At the foot of an electric cylinder, a fork must carry a cross pin 40 mm from the face of a round end plate. The plate offers a Ø20 centring bore and four M6 screws on 43 x 28 mm, which reach 10.5 mm past its face. Between the ears swings a shaft head 29.7 mm wide, rounded to 21 mm about the pin, with a Ø30 thrust washer 1.5 mm thick on each side. The pin has a Ø16 shank 44.7 mm long, a hexagon head at one end and a shorter M12 thread with a nut at the other. It carries up to 9 kN along the cylinder, in both directions. The joint works in dry halls, and 240 forks are needed a year.

The head and washers take 32.7 mm, so I make the gap 33. If the pin's nut squeezed both ears together, that 0.3 mm would vanish. One ear is therefore bored 16 mm and the other only 12: the nut clamps the second ear against the pin's shoulder, and the first ear stays free.

Each ear is 11.5 mm thick. Half of 9 kN on 16 x 11.5 mm is 24 MPa, and 33 MPa in the smaller bore, both light for C45. The gap's floor lies 12 mm above the seat, 7 mm clear of the swinging head. Its 9.5 mm root radii end below the washers. The M6 threads lie under the ears, so they can run 13 mm deep although the floor is thinner. A 4 mm spigot centres the fork. It is milled from solid, with both ears bored in one set-up, then nickel-plated.

The part in CadQuery (millimetres):

```python
"""Lower fork, drawn upside down: its seat lies on z = 0 and the ears point up; on the cylinder they hang down."""

import cadquery as cq

PIN_D = 16
PIN_THREAD = 12
FORK_W, FORK_GAP, FORK_ROOT = 56, 33, 9.5
LOWER_FORK_B, LOWER_FORK_H, LOWER_FORK_BASE, FORK_PILOT, FORK_PITCH = 44, 40, 12, 20, (43, 28)
UPPER_FORK_H = 70
SPIGOT_PLAY = 0.05
PITCH = {3: 0.5, 4: 0.7, 5: 0.8, 6: 1, 8: 1.25, 10: 1.5, 12: 1.75}
TAP_DEPTH = {"cover": 10, "foot": 16, "fork": 13, "motor": 17, "stud": 18, "housing": 14, "retainer": 14, "nut": 12, "nipple": 7, "key hole": 12}


def corners(pitch, centre=(0, 0)):
    return [(centre[0] + i * pitch[0] / 2, centre[1] + k * pitch[1] / 2) for i, k in ((-1, -1), (1, -1), (1, 1), (-1, 1))]


def drilled(points, d, depth, plane="XY", origin=(0, 0, 0)):
    return cq.Workplane(plane, origin=origin).pushPoints(points).circle(d / 2).extrude(depth)


def core_size(d):
    return round(d - PITCH[d] + 0.01, 1)


def core_depth(d, depth):
    return depth + 2.5 * PITCH[d]


def tapped(points, d, depth):
    return drilled(points, d, depth).union(drilled(points, core_size(d), core_depth(d, depth)))


def fork_side(breadth, height):
    """An ear, seen along the pin; the pin lies at that height above the fork's seat."""
    return (
        cq.Workplane("YZ")
        .moveTo(-breadth / 2, 0)
        .lineTo(breadth / 2, 0)
        .lineTo(breadth / 2, height)
        .threePointArc((0, height + breadth / 2), (-breadth / 2, height))
        .close()
    )


def fork_slot(base):
    return (
        cq.Workplane("XY", origin=(0, 0, base))
        .box(FORK_GAP, 2 * LOWER_FORK_B, 2 * UPPER_FORK_H, centered=(True, True, False))
        .edges("|Y")
        .fillet(FORK_ROOT)
    )


pilot = cq.Workplane("XY").circle((FORK_PILOT - SPIGOT_PLAY) / 2).extrude(-4).faces("<Z").chamfer(0.5)
pin_end = (FORK_W / 2, 0, LOWER_FORK_H)

fork = (
    fork_side(LOWER_FORK_B, LOWER_FORK_H)
    .extrude(FORK_W / 2, both=True)
    .cut(fork_slot(LOWER_FORK_BASE))
    .union(pilot)
    .cut(drilled([(0, 0)], PIN_D, -FORK_W / 2, "YZ", pin_end))
    .cut(drilled([(0, 0)], PIN_THREAD, -FORK_W, "YZ", pin_end))
    .cut(tapped(corners(FORK_PITCH), 6, TAP_DEPTH["fork"]))
)

result = fork
```
